- One of eight pistons in an electronic eight-channel pipette for 0.5 to 10 µL. It moves the air that draws one channel's liquid. One motor drives all eight, so no channel can be calibrated alone.
- Datum: top face of the moving bar at zero. The piston hangs in a 1.3 mm hole through the bar, 2.5 mm thick. A spring finger lies 0.3 mm above the bar and must be lifted 0.3 mm more to hold the piston down.
- The bar rises 14 mm and drops 2.5 mm below zero, in 0.0125 mm steps. 10 µL must take less than the full rise; a step may move 0.01 µL at most.
- A fixed, greased rubber lip, 0.86 mm in bore, grips the piston 41 mm below the datum and must never lose it. Breakaway is about 0.5 N.
- Below the lip is a bore of at least 1.22 mm, open to 69.5 mm below the datum.
- Five autoclave cycles at 121 °C.
- 40,000 a year.

The motor step sets the diameter: 0.01 µL / 0.0125 mm allows 0.8 mm² at most. A 1.0 mm piston has 0.785 mm² and draws 10 µL in 12.7 mm, which leaves 1.3 mm of the rise for calibration.

- **Process:** headed from 316 wire, which stands steam. Turning the 2.2 mm head from bar would waste about four fifths of the metal. The shank is then ground centreless, because 0.01 mm on the diameter changes the dose by 2% and one motor can't correct a single channel. It is polished where the lip runs.
- **Length, 57 mm:** at the top of the stroke the end is still about 1.8 mm below the lip.
- **Head:** 0.6 mm high, which lifts the finger by the 0.3 mm it needs. It overlaps the hole by 0.45 mm all round, and the shank's 0.15 mm of play there lets the piston centre itself in its seal.
- **Lower end:** tapered to 0.7 mm, so it enters the 0.86 mm lip without cutting it.
- **Buckling:** π² × 193,000 × 0.049 / 55² = 31 N, far above the drag.

The model, in build123d:

```python
"""Piston."""

from build123d import *

PISTON_D, PISTON_L, PISTON_HEAD_D, PISTON_HEAD_H = 1, 57, 2.2, 0.6  # 12.7 mm of stroke displace 10 microlitres


def turned(*points):
    """A profile of (r, z) points, revolved about Z."""
    with BuildPart() as solid:
        with BuildSketch(Plane.XZ):
            Polygon(*points, align=None)
        revolve(axis=Axis.Z)
    return solid.part


def piston_profile(stock=0):
    r, top = PISTON_D / 2 + stock, PISTON_HEAD_H + stock
    return [(0, -PISTON_L), (r - 0.15, -PISTON_L), (r, 0.4 - PISTON_L), (r, 0), (PISTON_HEAD_D / 2, 0), (PISTON_HEAD_D / 2, PISTON_HEAD_H - 0.2), (0.6, top), (0, top)]


result = turned(*piston_profile())
```
